When locking pliers are released, something has to pull the jaw open and keep the linkage pressed together, with at least 3 N in every position and not much over 15 N, because the hand works against it. It pulls between a 2.7 mm eye in the jaw, with a rim 2.4 mm thick, and a tab 2 mm wide and 1.5 mm thick in the handle; the seats are 49.4 mm apart with the jaws shut and 40 mm wide open. The jaw's 4.76 mm plate reaches 3.5 mm behind the eye and leaves only 1.6 mm free on each side there, up to the handles' outer faces, and from 25 mm behind the eye the handle is 5.7 mm wide inside; 200,000 a year, oiled at assembly.

The distance shrinks by 9.4 mm as the jaws open, and at least 3 N must remain. A soft extension spring stretched by 12 mm when shut does that.

I take 0.6 mm spring steel wire, 4 mm outside, with 25 coils. The rate is 81,500 × 0.6⁴ / (8 × 3.4³ × 25) = 1.34 N/mm: 16 N shut and 3.5 N open. The shear stress shut is 8 × 16 × 3.4 / (π × 0.6³) = 640 MPa, before curvature is counted.

A 4 mm coil has no room beside the jaw's plate. The front end is therefore a straight leg, 10.4 mm long, that carries a single wire past the plate before the coils begin.

Both hooks are open, so the front one can be threaded through the eye and the rear one stretched over the tab. The wire is coiled with its hooks in one pass, stress-relieved and oiled. The program draws the spring stretched, as it sits with the jaws shut. Free, it is 49.4 − 12 = 37.4 mm long between the hooks' wires, and its coils are wound open, at a pitch of (35 − 12) / 25 = 0.92 mm. Wound close, they would be stretched by 35 − 25 × 0.6 = 20 mm and pull at least 27 N, too much for the hand.

The part in CadQuery (millimetres):

```python
"""Spring, drawn as fitted with the jaws shut: 12 mm longer than when free, where the coils' pitch is 0.92 mm."""

import math

import cadquery as cq

WIRE_D = 0.6
SPRING_D = 4
COIL_PITCH = 1.4
LEG_L = 10.4
COILS, REAR_HOOK_L, HOOK_L, HOOK_R, LEG_R = 25, 4, 2.6, 1.6, 1.2
SPRING_L = LEG_L + COILS * COIL_PITCH + REAR_HOOK_L  # between the hooks' wires


def rounded_path(points, radii):
    """A wire through the points, with an arc of the given radius at each inner corner."""
    points = [cq.Vector(*p) if isinstance(p, tuple) else p for p in points]
    edges = []
    start = points[0]
    for before, corner, after, r in zip(points, points[1:], points[2:], radii):
        a = (before - corner).normalized()
        b = (after - corner).normalized()
        half = a.getAngle(b) / 2
        arc_start = corner + a * (r / math.tan(half))
        arc_mid = corner + (a + b).normalized() * (r / math.sin(half) - r)
        arc_end = corner + b * (r / math.tan(half))
        edges.append(cq.Edge.makeLine(start, arc_start))
        edges.append(cq.Edge.makeThreePointArc(arc_start, arc_mid, arc_end))
        start = arc_end
    edges.append(cq.Edge.makeLine(start, points[-1]))
    return cq.Wire.assembleEdges(edges)


radius = (SPRING_D - WIRE_D) / 2
coil = cq.Wire.makeHelix(COIL_PITCH, COILS * COIL_PITCH, radius, center=cq.Vector(0, 0, LEG_L))
coil_start = cq.Vector(radius, 0, LEG_L)
coil_end = cq.Vector(radius, 0, LEG_L + COILS * COIL_PITCH)
coil_dir = cq.Vector(0, 2 * math.pi * radius, COIL_PITCH).normalized()  # the same at both ends

leg_start = cq.Vector(-radius, 0, HOOK_L)
leg = rounded_path([leg_start, (-radius, 0, 0), (radius, 0, 0),
                    coil_start - coil_dir * 1.3, coil_start], [HOOK_R, HOOK_R, LEG_R])
hook = rounded_path([coil_end, coil_end + coil_dir * 1.6, (radius, 0, SPRING_L), (-radius, 0, SPRING_L),
                     (-radius, 0, SPRING_L - HOOK_L)], [LEG_R, HOOK_R, HOOK_R])

spring = cq.Workplane("XY")
for path, start, direction in (
    (leg, leg_start, cq.Vector(0, 0, -1)),
    (coil, coil_start, coil_dir),
    (hook, coil_end, coil_dir),
):
    wire = (
        cq.Workplane(cq.Plane(origin=start, normal=direction))
        .circle(WIRE_D / 2)
        .sweep(cq.Workplane(obj=path), isFrenet=path is coil)
    )
    spring = spring.union(wire) if spring.solids().size() else wire

result = spring
```
